- Hinge pin for the tool plate of a pick robot; 240 a year.
- It lies in a two-cheeked bracket: 26 mm over the cheeks, 12.2 mm between them, with an 8 mm H7 bore reamed through both. The bore's mouths are countersunk to 11.4 mm.
- Between the cheeks turn either two PTFE-lined bushes of 8 mm bore, each 5.5 mm long, or the fixed ball of a rod end.
- Load: 400 N across the pin, reversing.
- Motion: a forearm swings about 68° on it, 35 cycles a minute, with no grease.
- Nothing may stand out beyond the cheeks or fall onto the cartons below. It must come out for service from the side.

Dry bushes last only on a hard, smooth surface, so the pin is 420 stainless, turned, hardened and ground to 7.97 mm. It needs no plating. The bushes see 400/(8 × 11) = 4.5 MPa.

The pin is 19 mm long, which puts 3.4 mm in each cheek and keeps both ends below the countersinks. Each end has an M5 thread, 8 mm deep, for a countersunk screw whose head lies in the cheek. The two heads trap the pin and stay inside the bracket's width. The reversing load could work dry screws loose and drop them, so both get medium thread lock and are tightened against each other to 2 N m. With one screw out, a pin in bushes pushes through sideways; one in a rod end's ball is held by retaining compound and has to be pressed out.

One 4.2 mm hole right through serves as tap drill for both threads. At the cheeks the threads still leave about 30 mm² of section, and two such sections carry 400 N at 7 MPa. Chamfers of 0.5 mm guide the pin past the bushes without scraping their lining.

The model, in CadQuery:

```python
"""Pivot pin. It lies in both cheeks of a clevis, between two countersunk screws."""

import cadquery as cq

TAP_DRILL = {5: 4.2, 6: 5, 8: 6.8, 10: 8.5, 12: 10.2, 16: 14}
LEAD_IN = 0.5
SLIDE_FIT = 0.03
PIVOT_PIN = 8
PIVOT_PIN_LENGTH = 19
PIVOT_THREAD = 8


d, half = PIVOT_PIN - SLIDE_FIT, PIVOT_PIN_LENGTH / 2
pin = (
    cq.Workplane("XY")
    .circle(d / 2)
    .extrude(half, both=True)
    .edges("%CIRCLE and (>Z or <Z)")
    .chamfer(LEAD_IN)
    .faces(">Z")
    .workplane()
    .hole(TAP_DRILL[5])
)
for end in ("<Z", ">Z"):
    pin = pin.faces(end).workplane().hole(5, PIVOT_THREAD)

result = pin
```
